This is the floor of a motor's 200 V power plug: it carries four contacts and takes a 30 N pull on the cable. The datum is its underside at the plug's centre, x right, y rearward. The hood offers a recess of 25.6 x 19.6 mm, 1.5 deep, and spacers of 3.2 mm pass at (±11, -2.5). The motor's wells are 4.6 mm wide and 7.2 deep, at y = 6.7 and x = -8.5, -3.1, 2.3 and 8.5, below a 0.8 mm gasket; their 2 mm pins may be 0.12 mm off pitch. The contacts are 2.5 mm thick, with 3.6 mm collars 0.5 thick, and reach 8.75 mm below them; stops in the hood stand at 3.4 mm. The 7 mm cable runs forward at 7.2 mm and ends in a ring 2.5 long with a 9 mm flange. Its rubber bush ends at y = -7.7. The need is 50,000 a year.

Live contacts call for an insulating, flame-retardant plastic, and the many small features for a mould: PBT-GF30 V0.

Four noses of 4.4 mm reach 7.8 mm down and stop 0.2 mm above the wells' floors. The contacts' mouths lie about 1.6 mm inside, behind a 2.6 mm opening, out of a finger's reach. The bores are 2.8 mm, so each contact floats 0.15 mm to every side, more than the 0.12 mm pitch error. Towers 2.6 mm high carry the collars and leave them 0.3 mm of end play.

A cradle holds the cable's ring. Its front wall, notched 7.2 mm wide, stops the 9 mm flange and backs the bush. The rear notch, 4.6 mm, passes only the cores. At 30 N the 1.4 mm front wall would see 30 x 5.7 / 4.0 = 43 MPa at its root if it stood alone; the side walls help it.

The notches for the spacers are open outward, since a closed hole would leave a wall of 0.05 mm.

CAD program (CadQuery, mm):

```python
"""Power insert."""

import math
import cadquery as cq

MOULD_DRAFT, LEAD_IN = 1, 0.3
RIB_R = 0.4
GASKET_T = 0.8
HOOD_RIM = 1.2
INSIDE_R = 0.6
INSERT_T = 1.5
INSERT_PLAY = 0.1
COLUMN_D = 5.2
SPACER_HOLE = 3.3
POWER_PLUG = (28, 22, 14.7)
POWER_SCREWS, POWER_OUTLET, POWER_CABLE = [(-11, -2.5), (11, -2.5)], (0, 7.2), 7
POWER_BUSH = (9, 3.3)
CRIMP_L = 2.5
CRADLE_W, CRADLE_H, CRADLE_T, CRADLE_PLAY, CORE_NOTCH = 12.2, 10.4, 1.4, 0.1, 4.6  # traps the power cable's ring both ways
CRADLE_POCKET_W, POCKET_R = 10, 0.7
POWER_SOCKET_Y = 6.7
POWER_WAYS = [(-8.5, 0), (-3.1, 0), (2.3, 0), (8.5, 0)]  # U, V, W, earth
POWER_PIN = (2, 2.4, 2.8)
POWER_WELL = 7.2
WELL_CLEAR = 0.2
NOSE_WALL = 0.8
TOWER_H = 2.6
CONTACT_SEAT = 3
POWER_ENTRY = (2.6, 0.15)
POWER_SUNK = 1.5


def lean(height, angle):
    return height * math.tan(math.radians(angle))


def rounded_rect(width, height, radius):
    return cq.Sketch().rect(width, height).vertices().fillet(radius)


def insert_outline(plug, play=0):
    """The rebate in a hood's rim, whose ledge backs the insert against the gasket."""
    return rounded_rect(plug[0] - 2 * (HOOD_RIM + play), plug[1] - 2 * (HOOD_RIM + play), HOOD_RIM - play)


def power_noses(z, height):
    """A round nose for each power contact, so that a wall stands between all of them."""
    return (
        cq.Workplane("XY", origin=(0, POWER_SOCKET_Y, z))
        .pushPoints(POWER_WAYS)
        .circle(POWER_PIN[2] / 2 + NOSE_WALL)
        .extrude(height, taper=MOULD_DRAFT / 2)
    )


def nose_length(well):
    return GASKET_T + well - WELL_CLEAR


def plug_insert(plug, screws, well):
    """The floor of a plug, sealed into its hood and notched for the spacers, with its noses below."""
    floor = cq.Workplane("XY").placeSketch(insert_outline(plug, INSERT_PLAY)).extrude(INSERT_T, taper=MOULD_DRAFT)
    notches = (
        cq.Workplane("XY")
        .pushPoints([(x + math.copysign(COLUMN_D / 2, x), y) for x, y in screws])
        .slot2D(COLUMN_D + SPACER_HOLE, SPACER_HOLE)
        .extrude(INSERT_T)
    )
    return floor.cut(notches).union(power_noses(0, -nose_length(well))).faces("<Z").edges().chamfer(LEAD_IN)


def contact_cavity(size, well, sunk, mouth, funnel):
    """A contact goes in from above, down to a straight seat; below that, a funnel leads the pin to it."""
    tip, entry, bore = -nose_length(well), mouth / 2, size[2] / 2
    seat = tip + sunk + CONTACT_SEAT
    return (
        cq.Workplane("XZ")
        .polyline([(0, tip), (entry + funnel, tip), (entry, tip + funnel), (entry, tip + sunk), (bore, tip + sunk), (bore, seat),
                   (bore + lean(TOWER_H - seat, MOULD_DRAFT / 2), TOWER_H), (0, TOWER_H)])
        .close()
        .revolve(360, (0, 0, 0), (0, 1, 0))
    )


def cable_cradle():
    """A pocket for the power cable's crimp ring; its front wall backs the bush, and only the cores pass its rear wall."""
    pocket, axis = CRIMP_L + 2 * CRADLE_PLAY, POWER_OUTLET[1]
    middle = POWER_BUSH[1] - POWER_PLUG[1] / 2 + CRADLE_PLAY + CRADLE_T + pocket / 2
    height = CRADLE_H - INSERT_T
    cradle = (
        cq.Workplane("XY", origin=(0, middle, INSERT_T))
        .placeSketch(rounded_rect(CRADLE_W, pocket + 2 * CRADLE_T, INSIDE_R + CRADLE_T))
        .extrude(height, taper=MOULD_DRAFT / 2)
    )
    cradle = cradle.cut(
        cq.Workplane("XY", origin=(0, middle, INSERT_T))
        .placeSketch(rounded_rect(CRADLE_POCKET_W, pocket, POCKET_R))
        .extrude(height, taper=-MOULD_DRAFT / 2)
    )
    for width, way in ((POWER_CABLE + 2 * CRADLE_PLAY, 1), (CORE_NOTCH, -1)):
        top = width / 2 + lean(axis, MOULD_DRAFT)
        cradle = cradle.cut(
            cq.Workplane("XZ", origin=(0, middle, 0))
            .moveTo(-width / 2, axis)
            .threePointArc((0, axis - width / 2), (width / 2, axis))
            .lineTo(top, 2 * axis)
            .lineTo(-top, 2 * axis)
            .close()
            .extrude(way * (pocket + CRADLE_T))
        )
    return cradle


body = plug_insert(POWER_PLUG, POWER_SCREWS, POWER_WELL).union(cable_cradle())

# the cradle's roots, outside and in its pocket
body = body.edges(
    cq.selectors.BoxSelector((-7, -8.5, INSERT_T - 0.1), (7, -1, INSERT_T + 0.1), boundingbox=True)
).fillet(INSIDE_R)

body = body.union(power_noses(INSERT_T, TOWER_H - INSERT_T))

# the roots of the noses, below and above the floor
body = body.edges(
    cq.selectors.BoxSelector((-11.5, 4, -0.1), (11.5, 9.3, INSERT_T + 0.1), boundingbox=True)
).fillet(RIB_R)

cavity = contact_cavity(POWER_PIN, POWER_WELL, POWER_SUNK, *POWER_ENTRY)
for x, y in POWER_WAYS:
    body = body.cut(cavity.translate((x, POWER_SOCKET_Y + y, 0)))

result = body
```
